A robot wrist is driven by a servo on one side and runs in a small bearing on the other. This pin joins the turning hub to that bearing. Servo heights vary by a few tenths, so the pin must find its own depth before it is locked. Depths count from the hub's face toward the servo.

- Hub: 6 mm bore; an M3 set screw meets the pin at depth 3.5.
- Bearing: 3 × 8 × 4, its near face 1.1 outside the hub. Only its inner ring, 4.6 across, may be touched. An M3 × 10 screw through the bearing clamps it to the pin.
- A servo screw's head fills the bore from depth 8.
- Radial load at the bearing: about 115 N, when the arm stalls sideways against something while it reaches to the ground.
- One needed.

The pin has to slide freely, then stay put under a set screw. I turn it from brass C360 bar: brass runs well in an aluminium or steel bore, threads cleanly, and lets the set screw bite.

The body is 5.98, a 0.02 clearance in the bore. The whole pin is 8 long. There is 9.1 between the bearing's face and the servo screw's head, so 1.1 is left for the servo's spread in height. A nose 4.6 across and 0.6 long bears on the inner ring and keeps the body off the shield.

An M3 thread runs right through; the bearing's screw reaches 6 into it. At the nose's root, the weakest section, 115 N acting 2.6 mm away gives 299 / 7.8 = about 38 MPa. A chamfer at the inner end leads the pin into the hub.

CAD program (FreeCAD, mm):

```python
"""Wrist pin. Tapped M3 right through; its nose bears on the inner ring only.
z = 0 is the nose's end, on the bearing's face; z runs toward the servo, and the hub's face lies at z = 1.1."""

import FreeCAD as App
import Part
from FreeCAD import Vector

EDGE = 0.4  # lead-in on bores, spigots and shaft ends
SLIP = 0.02
WRIST_BORE = 6
PIN_NOSE, PIN_L = (4.6, 0.6), 8

nose, plug = PIN_NOSE[0] / 2, (WRIST_BORE - SLIP) / 2

pin = Part.makeCylinder(nose, PIN_NOSE[1])
pin = pin.multiFuse([
    Part.makeCylinder(plug, PIN_L - EDGE - PIN_NOSE[1], Vector(0, 0, PIN_NOSE[1])),
    Part.makeCone(plug, plug - EDGE, EDGE, Vector(0, 0, PIN_L - EDGE)),
])
pin = pin.cut(Part.makeCylinder(3 / 2, PIN_L)).removeSplitter()

result = pin
Part.show(result)
```
